- Turns a servo's rotation into the opening and closing of two gripper fingers, through one link for each finger.
- The servo's horn is flat and 22 mm across, with four M2 threads on a 16 mm circle.
- The links pivot 18 mm from the axis, on opposite sides. Each runs on a bush clamped by an M3 screw. The links are 4 mm thick, lie directly on top of this part and sweep over its arms and the rim of its hub; they bow round its middle, and stay 9 mm or more from the axis.
- The finger carriers pass 11 mm above the horn; links and 1.7 mm screw heads must fit beneath.
- Stall torque is 1.5 N m; near the ends of travel a link pulls with up to 100 N.
- Swing: 120°. Dry room.
- 200 a year.

The links sweep over this piece, so I make it of acetal, which needs no wear plates. The piece is flat, so it is drilled, counterbored and cut out of 4 mm sheet in one set-up.

Thickness comes from the stack: 4 mm of crank, 4.3 mm of bush and a 1.7 mm head make 10 mm, under the 11 mm limit.

A link pulls about 4 mm above the crank's mid-plane and tries to peel the arm up. Just inside the pivot the arm is 11.5 mm wide, so it sees 100 × 4.15 / 30.6 = 14 MPa, which acetal bears well.

The hub's radius is 11.5 mm, and straight flanks run to ends of 4.5 mm radius. Those leave 2.5 mm round each 4 mm hole, which takes a brass M3 insert, since a thread cut in plastic would wear.

With the gripper shut, the links' ends come within about 0.5 mm of the M2 heads, seen from above, so the heads are sunk 2.2 mm, out of the links' way.

CAD program (build123d, mm):

```python
"""Crank."""

import math
from types import SimpleNamespace
from build123d import *

CLEAR = {2: 2.4, 2.5: 2.9, 3: 3.4}  # clearance holes by thread
INSERT_SEAT = {2: 3, 3: 4}
SMALL = SimpleNamespace(  # AX-12 case and horn pattern
    nose=11.5, tail=38.5, half=16, face=16, flange=3, cover=19, core=11.4, core_tail=34.6, raised=10, raised_tail=33.5,
    side=13.5, rows=(6.5, 14.5, 22.5, 30.5), end=8, end_row=36, horn=22, circle=16, horn_thick=5, horn_face=21, screw=2, journal=9,
    sockets=[((30.3, y, -19), (0, 0, -1)) for y in (-5.1, 5.1)])
CRANK, CRANK_THICK, CRANK_HUB, CRANK_END = 18, 4, 11.5, 4.5
CRANK_SINK, SINK_D = 2.2, 4.2  # counterbores for M2 screws


def ring(radius, count, start=0):
    return [(radius * math.cos(a), radius * math.sin(a)) for a in (math.radians(start + 360 * k / count) for k in range(count))]


def holes(points, d):
    with Locations(*points):
        Circle(d / 2, mode=Mode.SUBTRACT)


SMALL_HORN_AT = ring(SMALL.circle / 2, 4)

with BuildPart() as crank:
    with BuildSketch():
        turn = math.acos((CRANK_HUB - CRANK_END) / CRANK)
        hub, end = [(x + r * math.cos(turn), r * math.sin(turn)) for x, r in ((0, CRANK_HUB), (CRANK, CRANK_END))]
        with BuildLine():
            ThreePointArc((end[0], -end[1]), (CRANK + CRANK_END, 0), end)
            Line(end, hub)
            ThreePointArc(hub, (0, CRANK_HUB), (-hub[0], hub[1]))
            Line((-hub[0], hub[1]), (-end[0], end[1]))
            ThreePointArc((-end[0], end[1]), (-CRANK - CRANK_END, 0), (-end[0], -end[1]))
            Line((-end[0], -end[1]), (-hub[0], -hub[1]))
            ThreePointArc((-hub[0], -hub[1]), (0, -CRANK_HUB), (hub[0], -hub[1]))
            Line((hub[0], -hub[1]), (end[0], -end[1]))
        make_face()
        holes(ring(CRANK, 2), INSERT_SEAT[3])
    extrude(amount=CRANK_THICK)
    with Locations((0, 0, CRANK_THICK)), Locations(*SMALL_HORN_AT):
        CounterBoreHole(CLEAR[2] / 2, SINK_D / 2, CRANK_SINK)

result = crank.part
```
